A pointer laser shows the operator of a flatbed cutter where the tool will start. We need the mount that holds it on the tool's housing, with its beam parallel to the tool.

- Laser: a round body 11.97 mm in diameter and 32 long, with its cable at the upper end and a 12 mm focus ring at the lower end that must stay reachable.
- Housing, with the tool lying on its base plate: a flat side face, 28 mm high and 61 long. Over the 13 mm next to the housing's lower end, the one toward the blade, it runs 7 mm further down. Two M3 threads, 9.5 deep, lie 20 mm below its straight upper edge, 5 and 20 mm from the housing's lower end. The beam runs along the 61 mm.
- Room: 19 mm out from the face, and not beyond the face's edges. A bracket takes the last 8 mm of the face's length, at the housing's upper end.
- The laser must turn and slide for setting, then hold against the shaking of an air-driven knife.
- The beam's distance from the tool is free; software corrects it.
- 400 a year.

Parallelism comes from a long bore and from lining up the block on the housing, so the laser sits in a reamed 12 mm hole through the block's full 25 mm. The remaining 7 mm of its body and the focus ring stay outside.

The block is 15 mm deep and 24 high. The bore's axis is 7.5 mm from the housing, which leaves 1.5 mm of wall on each side, and 12 mm above the two mounting screws. Their heads, in 3.3 mm counterbores, therefore stay 3 mm clear of the bore. M3 x 20 screws reach 8.3 mm into the housing. In their 3.4 mm holes, 15 mm apart, they let the block tilt by up to 1.5°, so its top is set flush with the upper edge of the housing's face, along all 25 mm, before they are tightened.

An M4 set screw rises from below, midway between them, and clamps the laser. Loosened, it lets the laser turn and slide. It needs a nylon locking patch, or the knife's shaking can work it loose.

It is milled from 6061 bar, since bore, screw holes and set screw run in three directions and the flat face must be parallel to the bore.

The model, in build123d:

```python
"""Laser block, with the tool lying on its base plate.

The origin is on the bore's axis, at the block's lower end. y runs along the bore toward the laser's cable, z away from the base plate,
and the housing's face is at x = -7.5. FOOT_Z (the face's upper edge), LASER_Z and LASER_SCREW_Z are heights above the base plate's underside.
"""

from typing import NamedTuple
from build123d import *

class Drilling(NamedTuple):
    """A hole that starts at a point and runs one way. head: (diameter, depth) of a counterbore; sink: diameter of a countersink."""
    at: tuple
    way: tuple
    d: float
    depth: float
    thread: float = 0
    thread_depth: float = 0
    head: tuple = (0, 0)
    sink: float = 0
    flat: bool = False
    reamed: bool = False


PITCH = {2.5: 0.45, 3: 0.5, 4: 0.7, 5: 0.8, 6: 1, 8: 1.25}
CLEARANCE = {2.5: 2.9, 3: 3.4, 4: 4.5, 5: 5.5, 6: 6.6}
UP = (0, 0, 1)
LEFT = (-1, 0, 0)
AFT = (0, 1, 0)


def rectangle(x0, x1, y0, y1, r=0):
    return [(x0, y0, r), (x1, y0, r), (x1, y1, r), (x0, y1, r)]


def tapped(at, way, size, depth, through=False, lead=True):
    pitch = PITCH[size]
    return Drilling(at, way, round(size - pitch, 2 if size < 3 else 1), depth + (0 if through else 3 * pitch), size, depth, sink=lead * (size + 0.4))


def reamed(at, way, d, depth):
    return Drilling(at, way, d, depth, sink=d + 0.6, reamed=True)


FOOT_Z = 53
LASER_D = 12
LASER_Z = 45
LASER_BLOCK = (15, 25, 24)
LASER_SCREW_Y = (5, 20)
LASER_SCREW_Z = 33
LASER_SEAT = reamed((0, 0, 0), AFT, LASER_D, LASER_BLOCK[1])
LASER_BLOCK_Z = (FOOT_Z - LASER_BLOCK[2] - LASER_Z, FOOT_Z - LASER_Z)
LASER_BLOCK_HOLES = [Drilling((LASER_BLOCK[0] / 2, y, LASER_SCREW_Z - LASER_Z), LEFT, CLEARANCE[3], LASER_BLOCK[0], head=(6, 3.3)) for y in LASER_SCREW_Y]
LASER_SET_HOLE = tapped((0, LASER_BLOCK[1] / 2, LASER_BLOCK_Z[0]), UP, 4, 12.5, True, False)


def outline(points, plane=Plane.XY):
    """A sketch through points (x, y) or (x, y, corner radius)."""
    with BuildSketch(plane) as sketch:
        Polygon(*(p[:2] for p in points), align=None)
        for x, y, r in (p for p in points if len(p) > 2 and p[2]):
            fillet(sketch.vertices().sort_by_distance((x, y, 0))[0], r)
    return sketch.sketch


def drill(*holes):
    """Cuts holes with their counterbores, countersinks, threads and drill points."""
    for h in holes:
        steps = [(d / 2, deep) for d, deep in (h.head, (h.thread, h.thread_depth)) if d]
        steps += [(h.d / 2, h.depth)] * (not steps or steps[-1][1] < h.depth)
        wall = [(r, z) for (r, deep), start in zip(steps, [0] + [s[1] for s in steps]) for z in (start, deep)]
        if h.sink:
            wall[:1] = [(h.sink / 2, 0), (wall[0][0], h.sink / 2 - wall[0][0])]
        axis = Plane(h.at, z_dir=h.way)
        section = Plane(h.at, x_dir=axis.x_dir, z_dir=-axis.y_dir)
        revolve(outline([(0, 0), *wall, (0, h.depth + (0 if h.flat else 0.3 * h.d))], section), Axis(h.at, h.way), mode=Mode.SUBTRACT)


LASER_OUTLINE = rectangle(-LASER_BLOCK[0] / 2, LASER_BLOCK[0] / 2, *LASER_BLOCK_Z, 0.6)

with BuildPart() as block:
    extrude(outline(LASER_OUTLINE, Plane.XZ), LASER_BLOCK[1], dir=AFT)
    drill(LASER_SEAT, *LASER_BLOCK_HOLES, LASER_SET_HOLE)

result = block.part
```
